The forearm launcher of a toy robot has a window near its elbow that shows a block of contrasting colour. The block is fitted from inside, before the shell is closed.

From the window's centre, on the shell's outer face:
- Window: 16.2 mm wide by 7.7 long, through a 1.8 mm wall.
- Room behind the wall: 25 mm wide and 8.5 long.
- The block must fill the window, look level or slightly raised, and never push out through it.
- No loads beyond a child's finger and the drop tests.
- No gate mark or sink may show.

100,000 a year.

A painted patch would wear under fingers, so the colour is in the material: ABS, injection moulded and cemented in.

The body is 16 by 7.5 mm, 0.1 clear of the window on each side. It stands 1.9 mm high in a 1.8 mm wall, so it ends 0.1 proud; a sunken face would look like a fault.

A flange behind it keeps it from coming out. It is 19 mm wide and overlaps the window by 1.4 mm at each end, which also gives the cement an area to hold. Along its length it is only as long as the window. At 1.2 mm the flange is as thick as the face. The gate sits on its edge, where the shell hides the mark.

The back has a pocket 13.6 by 5.1 mm and 1.9 deep, which leaves 1.2 mm at the face and about as much at the sides. Without it, body and flange together would be 3.1 mm thick behind the face; the 1.2 mm flange that feeds them would freeze first, and the face would sink. Now the flange stays open about as long as the face needs to be packed.

The model, in build123d:

```python
"""Rear block. The origin lies on the wall's inner face, 1.8 behind the window's centre on the outer face; z points outward."""

import math
from build123d import *

WALL = 1.8
DRAFT = 1
UNDER = 2  # a prism begins this far below z = 0 unless its base is given
TRIM = 1.2
INSERTS = {"nose": (9.5, 6, 19.5, 26), "long": (9.5, 20, 51, 26), "rear": (16, 7.5, 72.5, 31)}  # width, length, middle, height


def oblong(x0, x1, y0, y1, r=0):
    return [(x0, y0, r), (x1, y0, r), (x1, y1, r), (x0, y1, r)]


def around(at, wide, high, r=0):
    return oblong(at[0] - wide / 2, at[0] + wide / 2, at[1] - high / 2, at[1] + high / 2, r)


def outline(corners, inset=0, z=0, on_axis=False):
    """The closed wire through the corners, moved inward by inset. on_axis: a side along x = 0 stays there."""
    points, count = [Vector(c[0], c[1], z) for c in corners], len(corners)
    turn = math.copysign(1, sum(points[k - 1].cross(points[k]).Z for k in range(count)))
    ways = [(points[(k + 1) % count] - points[k]).normalized() for k in range(count)]
    moves = [0 if on_axis and corners[k][0] == corners[(k + 1) % count][0] == 0 else inset * turn for k in range(count)]
    ends = []
    for k, corner in enumerate(corners):
        a, b = ways[k - 1], ways[k]
        sine = a.cross(b).Z
        point = points[k] + (b * moves[k - 1] - a * moves[k]) / sine
        if len(corner) > 2 and corner[2]:
            r, half = max(corner[2] - inset * math.copysign(1, sine * turn), 0.3), math.radians(a.get_angle(b)) / 2
            ends.append((point - a * r * math.tan(half), point + (b - a).normalized() * r * (1 / math.cos(half) - 1), point + b * r * math.tan(half)))
        else:
            ends.append((point,))
    edges = []
    for k, end in enumerate(ends):
        if len(end) > 1:
            edges.append(Edge.make_three_point_arc(*end))
        edges.append(Edge.make_line(end[-1], ends[(k + 1) % count][0]))
    return Wire(edges)


def pad(corners, *levels):
    """A ruled loft through one outline at several (height, inset)."""
    return Solid.make_loft([outline(corners, inset, z) for z, inset in levels], ruled=True)


def prism(corners, top, inset=0, edge=0, base=-UNDER, draft=DRAFT, size_at=0):
    """A drafted extrusion with its top edge chamfered. The outline has its size at the height size_at."""
    lean = lambda z: inset + (z - size_at) * math.tan(math.radians(draft))
    top, edge = top - inset, max(edge - 0.6 * inset, 0.3) * bool(edge)
    return pad(corners, (base, lean(base)), *[(top - edge, lean(top - edge))] * bool(edge), (top, lean(top) + edge))


name = "rear"

wide, long, _, _ = INSERTS[name]
with BuildPart() as block:  # its flange lies under the shell's wall
    add([prism(around((0, 0), wide, long), WALL + 0.1, base=0), prism(around((0, 0), wide + 3, long + 0.2), 0, base=-TRIM)])
    # a pocket in the back leaves the face as thick as the flange that feeds it, so that it doesn't sink
    add(prism(around((0, 0), wide - 2 * TRIM, long - 2 * TRIM), WALL + 0.1 - TRIM, size_at=-TRIM), mode=Mode.SUBTRACT)

result = block.part
```
